Front half of a toy robot's head; 200,000 a year. Datum: the flat seam (x = 0, forward positive), the mid plane and the floor.

- Rear half: outline 57.2 wide at height 119, closing at 147.9. Its holes for 2 x 8 screws, at ±17.5, height 136.5, open in sockets 4.3 across, 1 deep; heads seat 2.4 behind the seam.
- Visor: fills an oval 42.6 x 28.6, centred at height 116.2.
- Ears: on the seam at height 116.4, 23.4 across, with flanges 26 x 1.3 starting 22.2 from the middle.
- Lamp board: front face at x = 16, 2 mm screws at ±7, height 135.3.
- Torso: two halves that close round the neck on the same seam; neck plate 1.8 thick, top at 94.15, slot 19.2 wide reaching x = 7.55, carrying wires.
- Crest: two hooks, reaching x = 3.2, catch upward at ±11.9, height 140.8. Under it, leave 15 x 9 open for a receiver.

A child may press the crown with 110 N.

One mould that opens straight forward should form the seats of all six neighbours. Injection-moulded ABS at 1.6 mm does that and takes screws well.

Two 4.2 mm bosses run back from the face and stand 1 mm past the seam, to nest in the rear half's sockets. Their pilots are 12 deep, though the screw passes the seam by only 5.6, which keeps the bosses thin where they meet the face. Two shorter bosses end at x = 16 for the lamp board.

Each ear's flange drops into a half-round seat and bears on ledges above and below, tied to the shell. Ribs at height 140.8 catch the crest's hooks.

At the neck, a drum of 17 mm radius sits on the torso and spreads the 110 N. Below it a 19 mm wide spigot passes the slot and ends in a lip 24 wide, so the head can't lift out. The spigot is hollow for wires. A bead 0.7 high frames the visor.

The part in build123d (millimetres):

```python
"""Head front. Z runs forward from the seam (the brief's x), X across from the mid plane, Y up from the floor."""

import math
from functools import cache
from build123d import *

WALL, RIB, DRAFT, RIB_DRAFT = 1.6, 1.2, 1, 0.6
SLIP = 0.05
FAR = 45  # beyond any half shell
SHORT_SCREW = 6
PILOT_D = 1.7
BOSS_D = 4.2
NEST = 1
LEAD = 0.3
HEAD_ROWS = ((94.8, 12.5, 16.2, 11, 2), (95.6, 15.8, 21, 14, 2), (97.3, 19, 24.4, 17.3, 2), (102, 23.9, 28, 22.6, 2),
             (110, 27.5, 29.8, 27.8, 2), (119, 28.6, 30, 30, 2), (128, 27.5, 28.2, 28.5, 2), (135, 24.4, 24.7, 24.7, 2),
             (139.5, 20.6, 20.6, 20.6, 2), (141.3, 19, 18.4, 18.4, 2), (143.3, 18, 15.6, 15.6, 2.1), (145.2, 15.8, 12, 12, 2.2),
             (146.6, 12.2, 8.4, 8.4, 2.2), (147.6, 6, 4, 4, 2.1), (147.9, 1.5, 1, 1, 2))
HEAD_STATIONS = 36
HEAD_SCREW, HEAD_PILOT = (17.5, 136.5), 12
NECK_R, NECK_Z, NECK_H = 17, 94.2, 5.5
NECK_SPIGOT = dict(half=9.5, depth=7.5, lip=2.5, top=NECK_Z - SLIP, thick=1.8)
VISOR_Z = 116.2
VISOR_HALF_W = 21.3
VISOR_HALF_H = 14.3
BEAD_W, BEAD_H = 2, 0.7
EAR_Z = 116.4
EAR_R = 11.7
EAR_OUT = 28.4
EAR_ROOT, EAR_LIP, EAR_FLANGE, EAR_RIBS, EAR_LEDGE = 22.2, 1.3, 1.3, 8.4, 1.5
CREST_HOOK = dict(half=3.2, out=11.9, barb=0.55, catch=140.8)
SKYLIGHT = (7.5, 9)  # half width and half length of the opening under the crest, which the top receiver looks through
EYE_BOARD_X = 16
EYE_SCREW = (7, 135.3)


def eased(rows, count):
    """Rows at even steps on curves that pass through the given ones without overshooting them."""
    steps = [math.hypot(b[0] - a[0], max(abs(v - u) for u, v in zip(a[1:4], b[1:4]))) for a, b in zip(rows, rows[1:])]
    rates = [[(v - u) / h for u, v in zip(a, b)] for a, b, h in zip(rows, rows[1:], steps)]
    slopes = [rates[0]]
    for a, b, g, h in zip(rates, rates[1:], steps, steps[1:]):
        slopes.append([3 * (g + h) * p * q / ((2 * h + g) * q + (h + 2 * g) * p) if p * q > 0 else 0 for p, q in zip(a, b)])
    slopes.append(rates[-1])
    out = []
    for i in range(count):
        s, k = i * sum(steps) / (count - 1), 0
        while k < len(steps) - 1 and s > steps[k]:
            s, k = s - steps[k], k + 1
        t, h = s / steps[k], steps[k]
        out.append([(1 + 2 * t) * (1 - t) ** 2 * a + t * (1 - t) ** 2 * h * p + t * t * (3 - 2 * t) * b + t * t * (t - 1) * h * q
                    for a, b, p, q in zip(rows[k], rows[k + 1], slopes[k], slopes[k + 1])])
    return out


def walled(rows, wall, count, dome):
    """The rows of the surface that lies wall inside these (outside, if negative). dome: they close at the top."""
    fine, out = eased(rows, 1500), []
    pick, reach = (min, -1) if wall > 0 else (max, 1)
    low, high = rows[0][0], rows[-1][0]
    for y, *_, n in eased(rows, count):
        y = low + (y - low) * (1 - dome * wall / (high - low))
        near = [(r, reach * math.sqrt(max(wall**2 - (r[0] - y) ** 2, 0))) for r in fine if abs(r[0] - y) <= abs(wall) + 1e-6]
        x0, x1, depth = (pick(way * r[i] + d for r, d in near) * way for i, way in ((1, -1), (2, 1), (3, 1)))
        out.append((y, x0, x1, depth, n))
    return out


def station(y, x0, x1, depth, n, wedge, draft):
    """The section at height y: x0 to x1 wide on the seam, which it leaves with draft.
    n: 2 an ellipse, 4 nearly square. wedge: how much shallower it is toward x1."""
    half = (x1 - x0) / 2
    sunk = (math.tan(math.radians(draft)) * depth / half) ** (1 / (n - 1))
    half, high = half / (1 - sunk**n) ** (1 / n), depth / (1 - sunk)
    points = []
    for k in range(32):
        s, c = math.sin(k * math.pi / 16), -math.cos(k * math.pi / 16)
        r = (abs(s) ** n + abs(c) ** n) ** (-1 / n)
        points.append(Vector((x0 + x1) / 2 + half * r * s, y, high * (r * c - sunk) * (1 - wedge * r * s)))
    return Wire([Edge.make_spline(points, periodic=True, parameters=list(range(33)))])


@cache
def hull(rows, wall=0, dome=False, count=20, wedge=0, whole=False):
    """The half body lofted upward through rows of (y, x0, x1, depth, n), or the body that lies wall inside it."""
    stations = walled(rows, wall, count, dome) if wall else eased(rows, count)
    body = Solid.make_loft([station(*r, wedge, 0 if whole else 1.3 * DRAFT) for r in stations])
    return body if whole else (body & Solid.make_box(400, 400, 100, Plane((-200, -200, 0)))).solid()


def centred(rows):
    """Rows of (y, half width, depth, n) for a body that is the same to left and right."""
    return tuple((y, -half, half, depth, n) for y, half, depth, n in rows)


def both(points):
    """An outline from its right half, given from the bottom up."""
    return [*points, *((-p[0], *p[1:]) for p in reversed(points) if p[0])]


def outline(points, inset=0, z=0, smooth=False):
    """The anticlockwise outline through points (x, y) or (x, y, corner radius), moved inward. smooth: one spline."""
    corners, spots = [Vector(p[0], p[1], z) for p in points], []
    for k, p in enumerate(corners):
        a, b = (p - corners[k - 1]).normalized(), (corners[(k + 1) % len(corners)] - p).normalized()
        at, turn = p + Vector(0, 0, 1).cross(a + b) * (inset / (1 + a.dot(b))), math.atan2(a.cross(b).Z, a.dot(b))
        r = max(points[k][2] - math.copysign(1, turn) * inset, 0.2) if len(points[k]) > 2 else 0
        run = r * math.tan(abs(turn) / 2)
        spots.append((at - a * run, at + b * run, a, r))
    if smooth:
        runs = [math.sqrt((q - p).length) for p, q in zip(corners, corners[1:] + corners[:1])]
        return Wire([Edge.make_spline([s[0] for s in spots], periodic=True, parameters=[sum(runs[:k]) for k in range(len(runs) + 1)])])
    edges = []
    for (start, end, way, r), after in zip(spots, spots[1:] + spots[:1]):
        edges += ([Edge.make_tangent_arc(start, way, end)] if r else []) + [Edge.make_line(end, after[0])]
    return Wire(edges)


def prism(points, z0, z1, draft=None, inset=0, smooth=False):
    """The outline, true at z0, drawn to z1 and narrowing by the draft (widening, if that is negative)."""
    lean = abs(z1 - z0) * math.tan(math.radians(DRAFT if draft is None else draft))
    return Solid.make_loft([outline(points, inset, z0, smooth), outline(points, inset + lean, z1, smooth)], ruled=True)


def oblong(x0, x1, y0, y1, r=0):
    return [(x, y, r) if r else (x, y) for x, y in ((x0, y0), (x1, y0), (x1, y1), (x0, y1))]


def oval(y, half_w, half_h):
    return [(half_w * math.cos(k * math.pi / 6), y + half_h * math.sin(k * math.pi / 6)) for k in range(12)]


def twins(*places):
    """Places and their twins on the other side of the middle."""
    return [(side * x, y) for x, y in places for side in (1, -1)]


def rod(at, d, z0, z1, draft=0):
    """A round post or hole, d across at z0, narrowing toward z1 by the draft."""
    plane = Plane((*at, z0), z_dir=(0, 0, z1 - z0))
    lean = abs(z1 - z0) * math.tan(math.radians(draft))
    return Solid.make_cone(d / 2, d / 2 - lean, abs(z1 - z0), plane) if draft else Solid.make_cylinder(d / 2, abs(z1 - z0), plane)


def turned(profile, at=(0, 0), angle=0):
    """The half of a round form that lies above the seam. profile: (along, radius); its axis leaves at, angle from X."""
    face = Face(Wire.make_polygon([(profile[0][0], 0), *profile, (profile[-1][0], 0)]))
    return Pos(*at) * Rot(Z=angle) * Solid.revolve(face, 180, Axis.X)


def spun(profile, at=(0, 0)):
    """A round form standing at a place, from its profile of (radius, z)."""
    return Pos(*at) * Solid.revolve(Face(Wire.make_polygon([(r, 0, z) for r, z in profile])), 360, Axis.Z)


def pair(shape):
    """A feature and its twin on the other side of the middle."""
    return [shape, shape.mirror(Plane.YZ)]


def rim(solid, body, sides):
    """The edges of solid that lie on both body and sides, off the seam."""
    skins = [Shell([f for f in s.faces() if f.geom_type != GeomType.PLANE or s is sides]) for s in (body, sides)]
    return [e for e in solid.edges() if (e @ 0.5).Z > 0.05 and all(s.distance_to(e @ 0.5) < 0.01 for s in skins)]


def panel(body, sides, edge):
    """A raised panel: what the prism sides cuts from body, with its edge rounded."""
    cut = (body & sides).solid()
    return cut.fillet(edge, rim(cut, body, sides)) if edge else cut


def boss(at, z=0):
    return rod(at, BOSS_D, z, FAR, -RIB_DRAFT)


def pilot(at, depth, z=0):
    return rod(at, PILOT_D, z, z + depth, 0.8)


def boss_tip(at):
    r, hole = BOSS_D / 2, PILOT_D / 2
    return spun([(hole + LEAD, -NEST), (r - LEAD / 2, -NEST), (r, LEAD - NEST), (r, 0), (hole, 0), (hole, LEAD - NEST)], at)


HEAD_FRONT = centred((z, half, front, n) for z, half, front, _, n in HEAD_ROWS)
VISOR = oval(VISOR_Z, VISOR_HALF_W, VISOR_HALF_H)
VISOR_FOOT = 10  # the window's sizes hold this far in front of the seam


def skull(rows, wall=0, whole=False):
    return hull(rows, wall, True, HEAD_STATIONS, whole=whole)


def window(inset=0, draft=-DRAFT):
    return prism(VISOR, VISOR_FOOT, FAR, draft, inset, smooth=True)


def neck_ring(r, z0, z1):
    """Half a drum round the neck, whose flat ends have draft."""
    return turned([(z0 - 1, r), (z1 + 1, r)], angle=90) & prism(oblong(-FAR, FAR, z0, z1), 0, FAR, RIB_DRAFT)


def head_skin(rows):
    half, depth, lip, top, thick = NECK_SPIGOT.values()
    under = top - thick - SLIP
    with BuildPart() as skin:
        add(skull(rows))
        add(neck_ring(NECK_R, NECK_Z, NECK_Z + NECK_H))
        add(prism(both([(half + lip, under - WALL), (half + lip, under), (half, under), (half, NECK_Z + 1)]), 0, depth, RIB_DRAFT))
    return skin.part


def head_hollow(rows):
    half, depth, *_ = NECK_SPIGOT.values()
    hook, out, _, catch = CREST_HOOK.values()
    floor, hole, groove = NECK_Z + WALL, EAR_R + SLIP, EAR_R + EAR_LIP + 2 * SLIP
    back, face, tie = EAR_ROOT - EAR_LEDGE, EAR_ROOT - 0.2, EAR_Z + groove + 0.2
    ledges = [oblong(back, face, tie - 5.4, tie + RIB), oblong(back + 0.2, FAR, tie, tie + RIB - 0.1), oblong(back, face, NECK_Z + 5, EAR_Z - EAR_RIBS)]
    with BuildPart() as hollow:
        add(skull(rows, WALL))
        add(prism(oblong(-FAR, FAR, floor + 0.6, 160), 0, FAR), mode=Mode.INTERSECT)
        add(neck_ring(NECK_R - WALL, floor, NECK_Z + NECK_H + 1))
        add(prism(oblong(WALL - half, half - WALL, NECK_Z - 8, floor + 2), 0, depth - WALL, RIB_DRAFT))  # the wires' way
        for ledge in ledges:  # above and below, an ear's flange bears on a ledge that is tied to the shell along its length
            add(pair(prism(ledge, 0, FAR, -RIB_DRAFT)), mode=Mode.SUBTRACT)
        add(pair(turned([(EAR_ROOT - SLIP, 1), (EAR_ROOT, groove), (EAR_ROOT + EAR_FLANGE + SLIP, groove),
                         (EAR_ROOT + EAR_FLANGE + 2 * SLIP, hole), (EAR_OUT + 2, hole)], (0, EAR_Z))))
        # ribs and a notch for the crest's hooks
        add(pair(prism(oblong(out + 0.1, out + 0.1 + RIB, catch, catch + 9), 0, FAR, -RIB_DRAFT)), mode=Mode.SUBTRACT)
        add(prism(oblong(-out - 0.15, out + 0.15, catch - 1, catch + 10), 0, hook + 0.15, RIB_DRAFT))
        add(prism(oblong(-SKYLIGHT[0], SKYLIGHT[0], catch - 0.5, catch + 9), 0, SKYLIGHT[1]))
    return hollow.part


@cache
def head_front_skin():
    with BuildPart() as skin:
        add(head_skin(HEAD_FRONT))
        add(panel(skull(HEAD_FRONT, -BEAD_H), prism(VISOR, 0, FAR, DRAFT, -BEAD_W - 0.6, smooth=True), 0.8 * BEAD_H))
        add(window(), mode=Mode.SUBTRACT)
    return skin.part


@cache
def head_front_hollow():
    with BuildPart() as hollow:
        add(head_hollow(HEAD_FRONT))
        add([boss(at) for at in twins(HEAD_SCREW)] + [boss(at, EYE_BOARD_X) for at in twins(EYE_SCREW)], mode=Mode.SUBTRACT)
        add([pilot(at, HEAD_PILOT) for at in twins(HEAD_SCREW)] + [pilot(at, SHORT_SCREW - 0.3, EYE_BOARD_X) for at in twins(EYE_SCREW)])
    return hollow.part


def head_front_pins():
    return [boss_tip(at) for at in twins(HEAD_SCREW)]


with BuildPart() as head:
    add(head_front_skin())
    add(head_front_hollow(), mode=Mode.SUBTRACT)
    add(head_front_pins())

result = head.part
```
